- Holds an infrared emitter over the rim of an encoder's spinning disc, aimed at a detector below.
- Datum: top of the detector board and the disc's axis; the part sits toward −y.
- Screws: two M2 through the board into metal, at 23 mm radius, 19° to either side of −y.
- Disc: 38 mm across, top face at 2.5 mm.
- Emitter: can 4.7 mm across and 2.8 mm long, flange seat at 7 mm, axis at 14.5 mm radius, looking down. It is aimed before it is fixed. Its two leads bend outward and go down to the board at 23 mm radius, 2.54 mm apart.
- A main board at 5 to 6.6 mm has a slot 9 mm wide, starting at 10 mm radius.
- Outer limit 26.7 mm radius.
- Up to 96 °C, with soldering close by.
- 30,000 a year.

The emitter has to hang over the disc while its support stands outside it, so the part is a foot with an overhanging head. Soldering heat and a steady aim call for glass-filled PBT. It is injection moulded, with the mould parted between foot and head.

The foot is an arc from 20.3 to 26 mm radius, 3 mm high, and clears the disc's edge by 1.3 mm. Its 56° span takes both screws in 2.4 mm holes. The head reaches in to 10.5 mm radius, 0.5 mm above the disc. It is 8 mm wide and 4 mm high, and fits the main board's slot with 0.5 mm at each side.

The emitter's hole is 4.85 mm, which leaves 0.15 mm for aiming before it is bonded. A slot of 4.6 x 2.4 mm behind it guides both leads straight down to their pads.

The model, in OpenSCAD:

```openscad
// Emitter holder.

$fn = 96;

CLEAR = 2.4;  // M2
HOUSING_D = 52;
TRACK_R = 14.5;  // middle of the disc's tracks
HOLDER_IN = 20.3;
HOLDER_ARC = 56;
HOLDER_FOOT_H = 3;
HOLDER_HEAD_W = 8;
HOLDER_HEAD_H = 4;
HOLDER_SCREW_R = 23;
HOLDER_SCREW_ANGLE = 19;
EMITTER_D = 4.7;
EMITTER_PAD_R = 23;  // its leads pass down through the holder to the detector board
EMITTER_PLAY = 0.15;  // it is aimed at the detector, then bonded
TAPER = 1;
eps = 0.01;

function polar(radius, angle) = radius * [cos(angle), sin(angle)];

HOLDER_SCREWS = [for (side = [-1, 1]) polar(HOLDER_SCREW_R, 270 + side * HOLDER_SCREW_ANGLE)];

function arc(centre, r, from, to, steps = 24) =
    [for (i = [0 : steps]) centre + polar(r, from + (to - from) * i / steps)];

// Part of a ring, on both sides of -y, with its whole outline moved in by inset.
function sector(inner, outer, arc_angle, corner, inset = 0, steps = 64) =
    let (
        half = arc_angle / 2,
        r_out = outer - corner,  // the corners' centres
        r_in = inner + corner,
        a_out = half - asin(corner / r_out),
        a_in = half - asin(corner / r_in),
        r = corner - inset
    )
    concat(
        [for (i = [1 : steps - 1]) polar(outer - inset, 270 - a_out + 2 * a_out * i / steps)],
        arc(polar(r_out, 270 + a_out), r, 270 + a_out, 360 + half),
        arc(polar(r_in, 270 + a_in), r, 360 + half, 450 + a_in),
        [for (i = [1 : steps - 1]) polar(inner + inset, 270 + a_in - 2 * a_in * i / steps)],
        arc(polar(r_in, 270 - a_in), r, 450 - a_in, 540 - half),
        arc(polar(r_out, 270 - a_out), r, 540 - half, 630 - a_out)
    );

// A solid between two outlines with the same number of points.
module loft(bottom, top, h) {
    n = len(bottom);
    polyhedron(
        points = concat(
            [for (p = bottom) [p.x, p.y, 0]],
            [for (p = top) [p.x, p.y, h]]
        ),
        faces = concat(
            [[for (i = [0 : n - 1]) i]],
            [[for (i = [n - 1 : -1 : 0]) n + i]],
            [for (i = [0 : n - 1]) let (j = (i + 1) % n) [i, n + i, n + j, j]]
        ),
        convexity = 4
    );
}

// A block with round corners that narrows upwards.
module tapered_block(width, length, h, corner) {
    hull()
        for (x = [-1, 1], y = [-1, 1])
            translate([x * (width / 2 - corner), y * (length / 2 - corner), 0])
                cylinder(h = h, r1 = corner, r2 = corner - h * tan(TAPER));
}

module emitter_holder() {
    tip = TRACK_R - HOLDER_HEAD_W / 2;
    head_l = HOUSING_D / 2 - 0.5 - tip;

    difference() {
        union() {
            loft(
                sector(HOLDER_IN, HOUSING_D / 2, HOLDER_ARC, 1, HOLDER_FOOT_H * tan(TAPER)),
                sector(HOLDER_IN, HOUSING_D / 2, HOLDER_ARC, 1),
                HOLDER_FOOT_H
            );
            translate([0, -tip - head_l / 2, HOLDER_FOOT_H])
                tapered_block(HOLDER_HEAD_W, head_l, HOLDER_HEAD_H, 1.5);
        }

        // the way of the emitter's leads
        translate([0, -EMITTER_PAD_R, -eps])
            tapered_block(HOLDER_HEAD_W - 3.4, 2.4, HOLDER_FOOT_H + HOLDER_HEAD_H + 2 * eps, 0.8);

        translate([0, -TRACK_R, HOLDER_FOOT_H - eps])
            cylinder(h = HOLDER_HEAD_H + 2 * eps, d = EMITTER_D + EMITTER_PLAY);

        for (p = HOLDER_SCREWS)
            translate([p.x, p.y, -eps])
                cylinder(h = HOLDER_FOOT_H + 2 * eps, d = CLEAR);
    }
}

emitter_holder();
```
